A racing quadcopter's camera needs a mount between the floor and roof, looking up 21°. Measure from the frame's centre on the floor's inner face, y forward.

- Floor and roof are 35 mm apart. Each has two slots, x 4.4 to 14.6 mm on each side and 2 mm wide, centred at y 44.7 (floor) and y 31.4 (roof). The roof is 1.2 mm thick.
- The roof yields at about 130 N/mm there; bedding takes 0.06 mm. The mount must stay pressed with 10 to 90 N while the neighbours vary by ±0.17 mm.
- Camera: 15 g, 32 mm square board, M2 holes on squares of 24 to 29 mm, 25 mm clear circle for the lens.
- Crash: 50 times gravity, so 7.4 N.
- Propellers pass at x ±21 mm.
- It must not conduct.

We need 3,000 a year, and it should go in either way up.

Slots above and below suggest a flat plate held by its own tabs, with no fasteners to the frame. I rout it from 1 mm FR4, which insulates.

Over its shoulders the plate measures (35.4 - sin 21°) / cos 21° = 37.5 mm, so it stands 0.4 mm taller than the gap. After bedding, the roof presses with 0.34 x 130 = 44 N. Routing adds 0.09 mm to the neighbours' 0.17 mm, so the press stays between about 10 and 78 N at 1 mm sheet thickness. Sheet 10% thin would take away about 0.07 mm, or 9 N, and leave under 2 N of the 10 N needed. So I have the sheet gauged before routing and use only 1.0 to 1.1 mm: 10% extra thickness adds about 0.07 mm, or 9 N, and 78 + 9 = 87 N is still within the 90 N.

Only the short shoulders inside the tabs bear; the rest of the edge sits 0.8 mm lower. The tabs measure 29 mm over their outer flanks, which centre the plate with 0.1 mm a side. 

A 25.5 mm hole passes the lens, and four diagonal slots take the camera patterns. With 13.5 mm of width left beside the hole, the crash load gives about 31 MPa. At 39 mm wide, the plate clears the propellers by 1.5 mm.

CAD program (CadQuery, mm):

```python
"""Camera plate, drawn flat: the origin is at its centre on one face, x across the frame, y up the plate, z through its thickness."""

from math import cos, radians, sin
import cadquery as cq

ROUTED_TOL = 0.1  # either way, on a routed size
CAMERA_T = 1  # gauge the sheet before routing and use only 1.0 to 1.1: thinner sheet loses the press
STANDOFF_L = 35
TAB_X = 9.5
TAB_SLOT_L = 10.2
TAB_H = 1.3  # above the shoulder
TAB_CORNER_R = 0.5  # lead-in
TAB_ROOT_R = 0.5
TAB_OUTER_X = TAB_X + TAB_SLOT_L / 2 - ROUTED_TOL  # the outer flanks are a slip fit, and centre the plate
TAB_INNER_X = TAB_X - TAB_SLOT_L / 2 + TAB_ROOT_R  # the inner flanks stand clear, with their roots inside the slots
CAMERA_TILT = 21  # the lens looks up by this angle in flight
CAMERA_W = 39
CAMERA_NIP = 0.4  # the shoulders stand this much taller than the gap between floor and roof; the roof springs out by it
CAMERA_H = (STANDOFF_L + CAMERA_NIP - CAMERA_T * sin(radians(CAMERA_TILT))) / cos(radians(CAMERA_TILT))  # over the shoulders
CAMERA_SHOULDER_X, CAMERA_SHOULDER_H = 2.2, 0.8  # inner end, and height above the rest of the edge, which touches neither floor nor roof
CAMERA_CORNER_R = 1
LENS_HOLE_D = 25.5
CAMERA_PITCH_MIN, CAMERA_PITCH_MAX = 24, 29  # takes a 32 mm board camera, M2 on 28 x 28
CAMERA_SLOT_W = 2.2
QUADRANTS = [(1, 1), (-1, 1), (-1, -1), (1, -1)]


def corners_near(body, x, y):
    """The upright edge nearest to (x, y) in each quadrant."""
    uprights = body.edges("|Z")
    return body.newObject([
        uprights.edges(cq.selectors.NearestToPointSelector((side * x, end * y, CAMERA_T / 2))).val()
        for side, end in QUADRANTS
    ])


diagonal = 1 / cos(radians(45))
shoulder = CAMERA_H / 2
edge, tip = shoulder - CAMERA_SHOULDER_H, shoulder + TAB_H
plate = (
    cq.Workplane("XY")
    .rect(CAMERA_W, 2 * edge)
    .extrude(CAMERA_T)
    .rarray(TAB_INNER_X + CAMERA_SHOULDER_X, 1, 2, 1)
    .rect(TAB_INNER_X - CAMERA_SHOULDER_X, 2 * shoulder)
    .extrude(CAMERA_T)
    .rarray(TAB_OUTER_X + TAB_INNER_X, 1, 2, 1)
    .rect(TAB_OUTER_X - TAB_INNER_X, 2 * tip)
    .extrude(CAMERA_T)
)
plate = corners_near(plate, CAMERA_W / 2, edge).fillet(CAMERA_CORNER_R)
for x in (TAB_INNER_X, TAB_OUTER_X):
    plate = corners_near(plate, x, tip).fillet(TAB_CORNER_R)
for root in ((CAMERA_SHOULDER_X, edge), (TAB_INNER_X, shoulder), (TAB_OUTER_X, edge)):
    plate = corners_near(plate, *root).fillet(TAB_ROOT_R)

result = (
    plate
    .polarArray(diagonal * (CAMERA_PITCH_MAX + CAMERA_PITCH_MIN) / 4, 45, 360, 4)
    .slot2D(diagonal * (CAMERA_PITCH_MAX - CAMERA_PITCH_MIN) / 2 + CAMERA_SLOT_W, CAMERA_SLOT_W)
    .cutThruAll()
    .moveTo(0, 0)
    .circle(LENS_HOLE_D / 2)
    .cutThruAll()
)
```
